If a robot's turning axis runs away, a steel pin on its turret must hit something solid. This part is that abutment, one per robot, 400 a year.

- Datum: the turning axis and the cast-iron seat that the part stands on. The seat is flat, 62 mm radially by 58 mm across, centred 158 mm from the axis, and may be drilled 30 mm deep.
- The pin, 50 mm over its sleeve, travels at 165 mm radius. It hangs from 68 down to 14 mm above the seat.
- A bought buffer, 50 mm across and 20 mm thick with an M10 × 15 stud, sits on each side, centred 35 mm above the seat.
- The pin must touch a buffer when it is 23° from the part's centre plane.
- Room: a reducer of 125 mm radius inside, the turret 68 mm above the seat.
- Load: 60 kN sideways at buffer height, from either side.

The stop angle fixes the width. At 23° the pin's centre is 165 × sin 23° = 64.5 mm off the centre plane. Less 25 mm of sleeve and 20 mm of buffer, that leaves about 20 mm, so the block is 40 mm wide. It is 56 mm long, which keeps it 5 mm off the reducer, and 60 mm high, 8 mm under the turret.

The shape is a plain block, so I saw it from 42CrMo4 bar, bought quenched and tempered, and mill only seats and holes.

The blow tips it with 60 kN × 35 mm = 2,100 N m. Two M12 screws of class 12.9 at 55 kN hold 2 × 55 × 20 = 2,200 N m about the edge. Their heads are sunk 15 mm. Friction carries about 16 kN of the shear, and two 10 mm dowels take the other 44 kN at 280 MPa. Soft pins could shear at that, so the dowels must be hardened ones to ISO 8734.

The screw heads decide the steel. Each bears on 90 mm², which makes 610 MPa, and plain S235 takes about 490. That would keep only 44 kN a screw, or 2 × 44 × 20 = 1,760 N m, and the post would tip. Quenched and tempered 42CrMo4 takes over 800 MPa, so the screws keep their 55 kN.

The M10 holes enter from both sides and meet in the middle.

The model, in CadQuery:

```python
"""Stop post, of 42CrMo4 bar, quenched and tempered. The origin is in the middle of its foot, 158 mm from the turning axis; X is radial and Z points up."""

import math
import cadquery as cq

PITCH = 1.5  # M10
CLEARANCE = 13.5  # M12
HEAD = 18  # M12, ISO 4762
DOWEL_PLAY = 0.02

# Post
LENGTH, WIDTH, HEIGHT = 56, 40, 60
SCREWS, SEAT = 30, 45
DOWELS, DOWEL = 20, 10

# Post buffer: one on each side of the post
STUD, STUD_LENGTH, BUFFER_Z = 10, 15, 35


def dowel_hole(d, depth):
    """A blind H7 hole, with the drill's run-out under it."""
    under = round(d - 0.2, 1)
    tip = depth + 1 + under / 2 * math.tan(math.radians(20))
    return (
        cq.Workplane("XZ")
        .polyline([(0, 0), (d / 2, 0), (d / 2, depth), (under / 2, depth), (under / 2, depth + 1), (0, tip)])
        .close()
        .revolve(360, (0, 0, 0), (0, 1, 0))
    )


# Block with its screw holes
post = (
    cq.Workplane("XY")
    .box(LENGTH, WIDTH, HEIGHT, centered=(True, True, False))
    .faces(">Z")
    .workplane(origin=(0, 0, 0))
    .pushPoints([(SCREWS / 2, 0), (-SCREWS / 2, 0)])
    .cboreHole(CLEARANCE, HEAD + 2, HEIGHT - SEAT)
)

# Dowel holes in the foot
dowel = dowel_hole(DOWEL + DOWEL_PLAY, 1.5 * DOWEL + 1)
for y in (DOWELS / 2, -DOWELS / 2):
    post = post.cut(dowel.translate((0, y, 0)))

# Buffer threads; their core holes meet in the middle
result = (
    post.faces(">Y")
    .workplane(origin=(0, 0, BUFFER_Z))
    .cboreHole(STUD - PITCH, STUD, STUD_LENGTH + 2.5)
    .faces("<Y")
    .workplane(origin=(0, 0, BUFFER_Z))
    .hole(STUD, STUD_LENGTH + 2.5)
)
```
